Inside the welded box column of our grinder, two cross ribs keep the front plate and the sides in shape. Both are the same; please design one.

The box is 276 mm wide and 145 mm deep inside. Its front plate is 20 mm thick, the sides 12 mm, the back 10 mm. The ribs lie flat across it, 264 and 474 mm above the foot. Long weld seams run up the inside corners without a break and must pass the ribs. The back plate goes on after them.

The slide's two rails sit on bars on the front plate, 100 mm to each side of the middle. The head weighs 650 N. With all of it taken at the wheel's axis, 175 mm in front of the rails, and carriages 183 mm apart, each rail pulls or pushes on the plate with 650 × 175 / 183 / 2 = 310 N.

The box is closed and dry. Weight counts, as the machine is near its limit. 360 ribs a year.

Each rib is a 10 mm plate of S235 that fills the box, 276 x 145 mm. It ties the front plate to the sides, so the plate can't bow between them where the rails pull. It is laser-cut, welded in from the open back and stress-relieved with the column.

All four corners are cut off by 12 mm, which lets the long corner seams run past.

An 80 mm hole in the middle takes out π/4 × 80² × 10 mm³, or 0.4 kg a rib. It lies clear of the load's path: its edge is 40 mm from the middle, while the rails are at 100 mm and pass their force outward to the sides. Even between the cut corners 121 mm of rib is left there, and 310 N on 121 x 10 mm is a shear of 0.3 MPa. Stiffness and welding matter here, not strength.

CAD program (build123d, mm):

```python
"""Column rib."""

from build123d import *

def both(u):
    return (-u, u)


COLUMN_W = 300
COLUMN_D = 175
FACE_T = 20
SIDE_T = 12
BACK_T = 10
RIB_T = 10
RIB_HOLE = 80
CUT = Mode.SUBTRACT
WAY = {"X": Vector(1, 0, 0), "Y": Vector(0, 1, 0), "Z": Vector(0, 0, 1)}
ORIGIN = [(0, 0)]


def point(axis, level, place):
    u, v = place
    return Vector({"X": (level, u, v), "Y": (u, level, v), "Z": (u, v, level)}[axis])


def block(xs, ys, zs, mode=Mode.ADD):
    with Locations((sum(xs) / 2, sum(ys) / 2, sum(zs) / 2)):
        Box(*(abs(b - a) for a, b in (xs, ys, zs)), mode=mode)


def boss(d, axis, span, places=ORIGIN, mode=Mode.ADD):
    with Locations(*[Plane(point(axis, sum(span) / 2, p), z_dir=WAY[axis]).location for p in places]):
        Cylinder(d / 2, abs(span[1] - span[0]), mode=mode)


def drill(d, axis, span, places=ORIGIN):
    boss(d, axis, span, places, CUT)


ys = (FACE_T, COLUMN_D - BACK_T)
with BuildPart() as rib:
    block(both(COLUMN_W / 2 - SIDE_T), ys, (0, RIB_T))
    chamfer(rib.edges().filter_by(Axis.Z), 12)  # clear of the long seams
    drill(RIB_HOLE, "Z", (0, RIB_T), [(0, sum(ys) / 2)])

result = rib.part
```
